This bracket joins the left end of a folding camera mast to a cargo vehicle's bed. In mm, x forward, y left, z up from the ground amid the wheelbase:

- Body: seat at z = 891.7, on the frame's two steel M8 nuts, which reach up through the body and a rubber sealing pad at x = -895 and -825, y = 603. Outboard of it the body's side falls away through y = 680, z = 750, leaning in by 16 degrees going up.
- Bed rail: 32 mm tube along x, axis at y = 580, z = 1,025, to be joined to the bracket.
- Mast foot: a plate that turns against a friction lining, 44 across, at y = 558. Its 12 mm pivot is at x = -1,078, z = 1,068, and its 10 mm lock pin at x = -812, z = 1,068.
- 16 mm stop pins: (-832, 985) with the mast up, (-1,120, 1,072) with it folded by 75 degrees.
- Loads: 90 N m from the mast. Folded, the stop takes it at a lever of 30 mm, so 3 kN. The lining is pressed on with 5.8 kN.
- Outdoors, wet. 40 a year.

One folded plate can touch everything: an upright at y = 558, a step out over the pad, and a leg down the body's side. So it is laser-cut from 6 mm S235 and bent twice. It is welded to the rail and coated with it.

With 6 mm of plate the upright's outer face lies at y = 564, exactly against the rail. The pivot and stop holes are cut in the flat blank, so their distances don't depend on the bends. The folded stop's 3 kN presses on 16 × 6 mm, or 31 MPa on average; the pins are welded in, so that they can't tip.

The foot is 200 mm long and centred on the M8 threads. Only the upper part runs aft, to x = -1,140, because the pivot and the folded stop lie behind the foot. A slanting lower edge leads from one to the other.

The leg stands 0.5 mm off the body. Two rivets near its lower end tie it to the side, and help the two bolts against tipping.

The model, in CadQuery:

```python
"""Left mast bracket."""

import math
import cadquery as cq

CLEAR = {3: 3.4, 4: 4.5, 5: 5.5, 6: 6.6, 8: 9, 10: 11, 12: 13, 16: 16.5}  # clearance holes, ISO 273 but for M16, whose hole is closer


def polar(radius, angle, centre=(0, 0)):
    return centre[0] + radius * math.cos(math.radians(angle)), centre[1] + radius * math.sin(math.radians(angle))


def heading(a, b):
    return math.degrees(math.atan2(b[1] - a[1], b[0] - a[0]))


def tan(angle):
    return math.tan(math.radians(angle))


def cos(angle):
    return math.cos(math.radians(angle))


def sin(angle):
    return math.sin(math.radians(angle))


SEAM_Z, HALF_WIDTH = 750, 680
BODY_LEAN = 16
BODY_R = 18
LEDGE_Z = 890
RAIL_D = 32
RAIL_Y = 580
RAIL_Z = 1025
BRACKET_T, BRACKET_BOLT_Y, BRACKET_BOLT_SPAN = 6, 603, 70
PAD_SQUEEZED = 1.7
LEG_GAP = 0.5
BRACKET_Z = LEDGE_Z + PAD_SQUEEZED
MAST_BRACKET_X, MAST_BRACKET_W, MAST_BRACKET_DROP = -860, 200, 125
MAST_FOLD = 75
PIVOT = (-1078, 1068)
LOCK = (-812, 1068)
PIVOT_D = 12
LOCK_D = 10
STOP_D = 16
FOOT_R = 22
FOOT_EDGE_ANGLE = 55
FOOT_TOE = 75
STOP_REACH = 30
UPRIGHT_Y = RAIL_Y - RAIL_D / 2 - BRACKET_T  # inner face of the brackets' uprights
FOLD_STOP = polar(FOOT_R + STOP_D / 2, FOOT_EDGE_ANGLE + MAST_FOLD + 90, polar(STOP_REACH, FOOT_EDGE_ANGLE + MAST_FOLD, PIVOT))
MAST_STOPS = [(LOCK[0] - 20, PIVOT[1] - FOOT_TOE - STOP_D / 2), FOLD_STOP]  # raised and folded


def rounded(corners, radii):
    """A polygon, anticlockwise, with a radius at each corner (0 leaves it sharp)."""
    sketch = cq.Sketch().polygon([*corners, corners[0]])
    for corner, radius in zip(corners, radii):
        if radius:
            sketch = sketch.reset().vertices(cq.selectors.NearestToPointSelector((*corner, 0))).fillet(radius)
    return sketch.reset()


def shifted(points, by):
    """The polyline that runs the given distance to the left of this one."""
    ways = [heading(a, b) for a, b in zip(points, points[1:])]
    turns = [math.remainder(b - a, 360) for a, b in zip(ways[:1] + ways, ways + ways[-1:])]
    return [polar(by / cos(t / 2), way + t / 2 + 90, p) for p, way, t in zip(points, ways[:1] + ways, turns)], turns


def folded(points, t, radii):
    """The section of bent sheet that lies to the left of a polyline, with its inside radii."""
    other, turns = shifted(points, t)
    radii = [0, *radii, 0]
    near, far = ([r and r + t * (hand * a > 0) for r, a in zip(radii, turns)] for hand in (1, -1))
    return rounded(points + other[::-1], near + far[::-1])


BRACKET_BOLTS = [(MAST_BRACKET_X + hand * BRACKET_BOLT_SPAN / 2, BRACKET_BOLT_Y) for hand in (-1, 1)]
BRACKET_RIVETS = [(hand * (MAST_BRACKET_W / 2 - 25), MAST_BRACKET_DROP - 22) for hand in (-1, 1)]  # on the body's leaning side, down from the ledge


def bracket_section(top, drop):
    """Down from the rail, out over the ledge and down the body's side, as (y, z)."""
    shoulder = (HALF_WIDTH - (BRACKET_Z - SEAM_Z) * tan(BODY_LEAN) + LEG_GAP / cos(BODY_LEAN), BRACKET_Z)
    return folded([(UPRIGHT_Y, top), (UPRIGHT_Y, BRACKET_Z), shoulder, polar(drop, BODY_LEAN - 90, shoulder)], BRACKET_T, [BRACKET_T + 4, BODY_R - 2])


rear, front, top = FOLD_STOP[0] - 20, MAST_BRACKET_X + MAST_BRACKET_W / 2, PIVOT[1] + 28
heel = MAST_BRACKET_X - MAST_BRACKET_W / 2
blank = [(heel, SEAM_Z), (front, SEAM_Z), (front, top), (rear, top), (rear, RAIL_Z - 20), (heel, LEDGE_Z + 45)]

outline = cq.Workplane("XZ").placeSketch(rounded(blank, [0, 0, 20, 15, 20, 20])).extrude(-2 * HALF_WIDTH)
bracket = (
    cq.Workplane("YZ", origin=(rear, 0, 0))
    .placeSketch(bracket_section(top, MAST_BRACKET_DROP))
    .extrude(front - rear)
    .intersect(outline)
)
bracket = (
    bracket.edges()
    .filter(lambda edge: abs(edge.Length() - BRACKET_T) < 0.01 and edge.Center().z < LEDGE_Z - 50)
    .fillet(14)
)

bolt_holes = (
    cq.Workplane("XY", origin=(0, 0, BRACKET_Z + BRACKET_T))
    .pushPoints(BRACKET_BOLTS)
    .circle(CLEAR[8] / 2)
    .extrude(-BRACKET_T)
)
wall = cq.Plane(
    origin=(MAST_BRACKET_X, HALF_WIDTH - (LEDGE_Z - SEAM_Z) * tan(BODY_LEAN), LEDGE_Z),
    xDir=(1, 0, 0),
    normal=(0, cos(BODY_LEAN), sin(BODY_LEAN)),
)
rivet_holes = cq.Workplane(wall).pushPoints(BRACKET_RIVETS).circle(6.2 / 2).extrude(10, both=True)
bracket = bracket.cut(bolt_holes).cut(rivet_holes)

for (x, z), d in ((PIVOT, PIVOT_D + 0.2), (LOCK, LOCK_D + 0.3), *[(stop, STOP_D + 0.1) for stop in MAST_STOPS]):
    bracket = bracket.cut(cq.Workplane("XZ", origin=(x, UPRIGHT_Y, z)).circle(d / 2).extrude(10, both=True))

result = bracket
```
